Eight upright guides keep the film frames of 335 fuel cells in line while the pack is pressed down to 339.9 mm between two insulators, and afterwards in service. With z from the lower insulator's inner face and x and y from the stack's middle, each guide stands in a seat 3.4 x 12.4 mm and 5 mm deep at x ±69.5, y ±41 or ±123; the frames' notches run from x ±67.9 to the frames' open edge at ±70.5 and are at least 12.2 mm wide, and slots of 3.4 x 13.2 mm run through the upper insulator from z 339.9 to 347.9, where a metal top plate begins; their lower mouths are flared by 0.8 mm on every side. The loose pack is taller, so its upper notches are pushed over the guides' tips as the press closes; later the top plate may sink or rise by 1.5 mm, the end sheets that a guide can touch are up to 430 V apart, it gets up to 90 °C, and 4,000 are needed a year.

A metal guide could short the pack from end to end, so this one is sawn from pultruded glass-fibre strip. The section is 3 x 12 mm, which leaves 0.1 mm on each of the three closed sides of the tightest frame notches.

The bar is 349.9 mm long. It is glued into the 5 mm seat below and reaches 5 mm into the upper slot, where it slides. That leaves 3 mm to the top plate, and still 1.5 mm once the plate has sunk by 1.5 mm, so the bar never takes clamp force. If the plate rises by 1.5 mm instead, 3.5 mm of the tip stays in the slot.

Frames have to find the tip as the press closes. It is therefore bevelled by 2 mm on the edge toward the cells and on both narrow edges, down to 1 x 8 mm. The outer edge stays square, because the notches are open on that side, and the flared mouth of the upper slot leads it in.

The part in FreeCAD (millimetres):

```python
"""Guide bar. Its tip is bevelled toward the cells and on both edges, for the notches that run onto it as the press closes.
Z = 0 is its foot, 5 below the lower insulator's inner face. X and y start from its own middle, and the cells lie toward -X: the bars at negative x in the stack are turned by 180 degrees."""

import FreeCAD as App
import Part
from FreeCAD import Vector

CELLS, PITCH = 335, 1.0
END_SHEET_T = 0.91
SHIM_T = 3.04
PACK_H = CELLS * PITCH + 2 * END_SHEET_T
CLEAR_H = PACK_H + SHIM_T  # between the insulators, the same in every stack
BAR_W = 12
BAR_T = 3
BAR_SEAT = 5
BAR_LEAD = 2
BAR_L = CLEAR_H + 2 * BAR_SEAT

bar = Part.makeBox(BAR_T, BAR_W, BAR_L, Vector(-BAR_T / 2, -BAR_W / 2, 0))
tip_edges = [
    e for e in bar.Edges
    if e.CenterOfMass.z > BAR_L - 0.01 and e.CenterOfMass.x < BAR_T / 2 - 0.01
]
bar = bar.makeChamfer(BAR_LEAD, tip_edges)

result = bar
Part.show(result)
```
